This part drives the bed of a hand-cranked printing press by friction from below, moving it 85 to 105 mm a turn. Measured from its middle along the axis, it runs in two 6201 bearings (12 mm bore, 10 mm wide, inner ring 18.4 mm outside) whose pockets reach from 78.5 to 88.9 mm on each side; behind each pocket a 13 mm hole goes on through the frame, and past it on one side, a crank with a 9 mm square hole, 12 mm deep, starts at 105.2 mm and is held by a set screw 6 mm further out. Rails below leave a 34 mm round opening, the bed is 156.5 mm wide, the nip presses with up to 5 kN, the crank brings 9.5 N m, and 500 are needed a year for use near damp paper.

The bed's speed sets the barrel: 31 mm gives 97 mm a turn and stays 1.5 mm clear of the rails. It is 155 mm long, 1 mm short of the frame at each end.

C45 steel is turned from bar, the square is milled, and the whole is blackened against damp. Collars 17 mm across stop the bearings' inner rings without touching their outer rings. They stand 157.4 mm apart, which leaves each bearing 0.2 mm of end room in its pocket.

The journals are 12.005 mm for a press fit. Beyond the crank-side bearing, the shaft drops to 11.8 mm, so that the bearing slides over it freely. The square measures 8.96 mm and is 11 mm long. It ends inside the crank's hole, with the set screw near its middle. The round shaft cuts off its corners.

The part in CadQuery (millimetres):

```python
"""Lower roller. The crank goes on at +z."""

import cadquery as cq

BAR = 12.7  # thickness of the frame's side plates
GAP = 157  # between the side plates
LEAD_IN = 0.7
LOWER_BEARING = (12, 32, 10, 18.4)  # 6201, static rating 3.1 kN
JOURNAL_D = LOWER_BEARING[0] + 0.005
END_PLAY = 0.2  # between each sliding ring and its shoulder, so that no bearing is pinched
LOWER_D = 31
BARREL_L = GAP - 2
COLLAR_D, COLLAR_SPAN = 17, GAP + 2 * END_PLAY  # the inner rings are pressed home against these collars
SHAFT_D = 11.8
SQUARE, SQUARE_PLAY, SQUARE_L = 9, 0.04, 11  # the crank drives the roller by this DIN 79 square 9
TAIL_L = LOWER_BEARING[2] + 1  # idle journal
CRANK_OFF = 14
CRANK_Y = GAP / 2 + BAR + CRANK_OFF

barrel = (
    cq.Workplane("XY")
    .cylinder(BARREL_L, LOWER_D / 2)
    .faces("<Z or >Z")
    .edges()
    .chamfer(LEAD_IN)
)
collars = cq.Workplane("XY").cylinder(COLLAR_SPAN, COLLAR_D / 2)
idle_journal = cq.Workplane("XY").circle(JOURNAL_D / 2).extrude(-(COLLAR_SPAN / 2 + TAIL_L))
crank_journal = cq.Workplane("XY").circle(JOURNAL_D / 2).extrude(COLLAR_SPAN / 2 + LOWER_BEARING[2])
shaft = cq.Workplane("XY").circle(SHAFT_D / 2).extrude(CRANK_Y + SQUARE_L)

roller = (
    barrel.union(collars)
    .union(idle_journal)
    .union(crank_journal)
    .union(shaft)
    .faces("<Z or >Z")
    .edges()
    .chamfer(LEAD_IN)
)

around_square = (
    cq.Workplane("XY", origin=(0, 0, CRANK_Y))
    .circle(SHAFT_D)
    .rect(SQUARE - SQUARE_PLAY, SQUARE - SQUARE_PLAY)
    .extrude(SQUARE_L)
)

result = roller.cut(around_square)
```
